Needed: 100,000 a year of the soft strip that holds up a toy truck's cab and gives way if a child falls on it. The datum is midway between its two ends, which are bolted flat against upright faces 64 mm apart. Its middle is bolted to a 13 mm spacer that faces backwards, 60 mm above the datum and 28 mm behind it. All bolts are 8.5 mm, and two spare holes are wanted for other builds. A battery capsule 37 mm across lies crosswise behind, with its axis 30 mm behind the datum and level with it, and must be cleared. The cab pulls down with about 0.5 N, 55 mm in front of the middle bolt, and shouldn't droop visibly.

Soft enough to give, yet stiff enough for 0.5 N at 55 mm: LDPE of about 250 MPa suits both. With a strip 2.8 mm thick and about 20 mm wide I expect the cab to sink about 1 mm, which is to be tested.

The strip is injection moulded in its finished horseshoe shape. A flat one would have to be bent at each build and would push back on its bolts. It lies in the mould with its back up, and side cores form all its holes but the middle one. The legs splay by 0.6 degrees so that they leave the core.

From each end the strip rises and sweeps back over the capsule to the middle bolt. It flattens round the three bolted holes so that the bolts seat squarely. All five holes are 9 mm, and the edges are rounded.

The part in build123d (millimetres):

```python
"""Pillar strip, drawn where it stands on the truck: x points forwards, y to the left and z up. The brief's datum lies at (0, 0, 68)."""

import math
from build123d import *

HOLE_D = 9
WIDTH = 20  # at the strip's ends
DRAFT = 0.6
RING_D = 17.6
RING_W = 0.6
RECESS_D = 12.4
LEG = 14.5  # on the brackets that carry the strip, from the outer face of one leg to the hole in the other
THIN_SPACER_H = 2.5
BEAM_Y = 32  # from the middle to each upright face that an end is bolted to
DECK_Z = 49.5
FOOT_T = 3
FOOT_BOSS_H = 1
U_Z = DECK_Z + FOOT_T + FOOT_BOSS_H
ROOF_X, ROOF_Z = -11, 142.3
STRIP_T, STRIP_EDGE_R, FLAT_R, BLEND_R, STEPS = 2.8, 0.9, 7.5, 22, 6
STRIP_RECESS, STRIP_SPLAY = 0.15, 0.6  # shallow rims and the splay of its legs let the strip leave the core
PILLAR_ROWS = [((-13, -30, 86), (2, -32, 99)), ((-20, -22, 104), (-10, -29, 119)), ((-27, -13, 113), (-24, -18, 133))]
PILLAR_LEAN, PILLAR_MIDDLE = 12, (11, 10)


def disc(d, x=0, y=0):
    with BuildSketch(mode=Mode.PRIVATE) as sketch:
        with Locations((x, y)):
            Circle(d / 2)
    return sketch.sketch


def patch(x0, x1, y0, y1, radius=0):
    with BuildSketch(mode=Mode.PRIVATE) as sketch:
        with Locations(((x0 + x1) / 2, (y0 + y1) / 2)):
            if radius:
                RectangleRounded(abs(x1 - x0), abs(y1 - y0), radius)
            else:
                Rectangle(abs(x1 - x0), abs(y1 - y0))
    return sketch.sketch


def prism(outline, z0, z1, mode=Mode.ADD, draft=0, plane=Plane.XY):
    """The outline, extruded from height z0 to z1 of a plane. With draft it narrows toward z1."""
    way = plane.z_dir * math.copysign(1, z1 - z0)
    faces = [face if face.normal_at().dot(way) > 0 else -face for face in (plane.offset(z0) * outline).faces()]
    return extrude(faces, amount=abs(z1 - z0), dir=way, taper=draft, mode=mode)


def post(d, x, y, z0, z1, mode=Mode.ADD, draft=DRAFT, plane=Plane.XY):
    """A round boss or cored hole, d across at z0, that narrows toward z1."""
    start = Plane(plane.from_local_coords((x, y, z0)), x_dir=plane.x_dir, z_dir=plane.z_dir * math.copysign(1, z1 - z0))
    length = abs(z1 - z0)
    solid = Solid.make_cone(d / 2, d / 2 - length * math.tan(math.radians(draft)), length, start) if draft else Solid.make_cylinder(d / 2, length, start)
    return solid if mode == Mode.PRIVATE else add(solid, mode=mode)


def smooth_rail(points, first_way, last_way):
    """STEPS points from each given point to the next, on a smooth curve."""
    p = [Vector(q) for q in points]
    ways = [first_way * (p[1] - p[0]).length, *[(b - a) / 2 for a, b in zip(p, p[2:])], last_way * (p[-1] - p[-2]).length]
    places = [(k, i / STEPS) for k in range(len(p) - 1) for i in range(STEPS)] + [(len(p) - 2, 1)]
    return [p[k] * ((1 + 2 * t) * (1 - t) ** 2) + ways[k] * (t * (1 - t) ** 2) + p[k + 1] * (t * t * (3 - 2 * t)) + ways[k + 1] * (t * t * (t - 1)) for k, t in places]


def stations(seats, rows):
    """The strip's course, as (plane across it, width). Seats are planes in the middle of its thickness, x along it, z outward; a bolt presses it flat there."""
    first, last = seats[0], seats[-1]
    hand = math.copysign(WIDTH / 2, (Vector(rows[0][1]) - Vector(rows[0][0])).dot(first.y_dir))
    rails = [smooth_rail([first.origin + first.y_dir * hand * side, *[row[k] for row in rows], last.origin + last.y_dir * hand * side], first.x_dir, last.x_dir) for k, side in enumerate((-1, 1))]
    pairs = []
    for a, b in zip(*rails):
        middle = (a + b) / 2
        for seat in seats:
            f = min(max((BLEND_R - (middle - seat.origin).length) / (BLEND_R - FLAT_R), 0), 1)
            a, b = [p - seat.z_dir * ((p - seat.origin).dot(seat.z_dir) * f * f * (3 - 2 * f)) for p in (a, b)]
        pairs.append((a, b) if hand > 0 else (b, a))
    middles = [(a + b) / 2 for a, b in pairs]
    ways = [first.x_dir, *[b - a for a, b in zip(middles, middles[2:])], last.x_dir]
    return [(Plane(middle, x_dir=b - a, z_dir=(b - a).cross(way.cross(b - a))), (b - a).length) for (a, b), middle, way in zip(pairs, middles, ways)]


def hole_seats(seats, course):
    """All five holes: at the seats, and between them at every second row."""
    free = [Plane(across.origin, x_dir=-across.z_dir, z_dir=across.y_dir) for across, _ in course[:: 2 * STEPS]]
    return [next((seat for seat in seats if (seat.origin - hole.origin).length < FLAT_R), hole) for hole in free]


def band(course, thickness, edge_r):
    with BuildPart() as part:
        sections = [across * patch(-width / 2, width / 2, -thickness / 2, thickness / 2, edge_r).face() for across, width in course]
        loft(sections)
        for (across, width), way in ((course[0], -1), (course[-1], 1)):
            half = (patch(-width / 2, width / 2, -thickness / 2, thickness / 2, edge_r) & patch(0, width, -thickness, thickness)).face()
            revolve(across * half, Axis(across.origin, across.y_dir * -way), 180)
    return part.part


def soft_strip(seats, rows, plain):
    """The holes listed as plain have no rim on the inner face. Here they are the two end holes, where that face lies against an upright face"""
    course = stations(seats, rows)
    core = band([(across, width + 1) for across, width in course], STRIP_T - 2 * STRIP_RECESS, 0)
    with BuildPart() as part:
        add(band(course, STRIP_T, STRIP_EDGE_R))
        for k, seat in enumerate(hole_seats(seats, course)):
            rims = prism(disc(RECESS_D) + (disc(RING_D) - disc(RING_D - 2 * RING_W)), 0 if k in plain else -2 * STRIP_T, 2 * STRIP_T, Mode.PRIVATE, plane=seat)
            add(rims - core, mode=Mode.SUBTRACT)
            post(HOLE_D, 0, 0, -2 * STRIP_T, 2 * STRIP_T, Mode.SUBTRACT, draft=0, plane=seat)
    return part.part


def horseshoe(end, rows, middle, widths):
    """Seats and rows of a strip that is bolted by both ends and by its middle, whose y points to its outer edge."""
    flip = lambda p: (tuple(p)[0], -tuple(p)[1], tuple(p)[2])
    across = (middle.origin - middle.y_dir * widths[0], middle.origin + middle.y_dir * widths[1])
    other_end = Plane(flip(end.origin), x_dir=-Vector(flip(end.x_dir)), z_dir=flip(end.z_dir))
    return [end, middle, other_end], [*rows, across, *[(flip(a), flip(b)) for a, b in rows[::-1]]]


def tilted(origin, x_dir, z_dir, angle):
    return Plane(origin, x_dir=Vector(x_dir).rotate(Axis((0, 0, 0), z_dir), angle), z_dir=z_dir)


SPLAY_GAP = round(WIDTH / 2 * math.tan(math.radians(STRIP_SPLAY)), 1)
STRIP_Y = BEAM_Y + SPLAY_GAP + STRIP_T / 2
PILLAR_STRIP = horseshoe(tilted((0, -STRIP_Y, U_Z + LEG), (0, 0, 1), Vector(0, -1, 0).rotate(Axis.Z, -STRIP_SPLAY), PILLAR_LEAN), PILLAR_ROWS,
                         Plane((ROOF_X - LEG - THIN_SPACER_H - STRIP_T / 2, 0, ROOF_Z - LEG), x_dir=(0, -1, 0), z_dir=(-1, 0, 0)), PILLAR_MIDDLE)

result = soft_strip(*PILLAR_STRIP, plain=[0, 4])
```
